The switchgear bay has a side door that must latch shut and report that it's shut. One part on the door's jamb should do both: catch the latch's cam and hold the sensor. We build 12 machines a year.

The jamb is 2 mm steel sheet, flush with the door outside. Measure from its edge, at the latch's height.

- Door: 3 mm clear of the jamb, with an edge folded 20 mm deep.
- Cam: 18 mm high. Shut, it reaches 16 mm past the jamb's edge, with its front 22 mm behind the door's outer face. It swings upward to open.
- Sensor: M12 × 1, 60 mm long, range 4 mm. It must look squarely at the door's folded edge and stay out of the cam's way.
- A stop button's body, 22 mm across, stands inside the jamb, 50 mm from its edge and 54 mm below the latch.

The only load is a pull by hand.

A hand's pull on the door is a small load, so the latch's geometry and the sensor's thread set the sizes. I saw the piece from 25 × 20 mm flat bar in S235, 95 mm long, and weld it inside the jamb along its edge.

The cam has to pass behind the door's 20 mm fold, at 22 mm from the outer face. With 2 mm of jamb, a 20 mm thick keeper puts its rear face exactly there. The cam laps it by 16 of its 25 mm.

The sensor is screwed through the 25 mm width, in the middle of the thickness. It then looks at the door's fold 12 mm behind the outer face, and its 12 mm body stays within the fold's 20 mm. With 4 mm of steel behind it, the thread stays clear of the cam's plane.

It sits 45 mm above the latch. The same distance below, it would run into the stop button: their axes would be 9 mm apart, and their radii add up to 17 mm.

CAD program (CadQuery, mm):

```python
"""Latch keeper. The side door's cam turns behind it; it also holds that door's sensor.

Origin: at the latch's height on the jamb's inner face, 12.5 mm in from the jamb's edge.
+x points toward the door, +y up and +z into the bay.
"""

import cadquery as cq

KEEPER_SENSOR = 45

result = (
    cq.Workplane("XY", origin=(0, -30, 0))
    .box(25, KEEPER_SENSOR + 20 + 30, 20, centered=(True, False, False))
    .faces(">X")
    .workplane(origin=(12.5, KEEPER_SENSOR, 10))
    .hole(12)
)
```
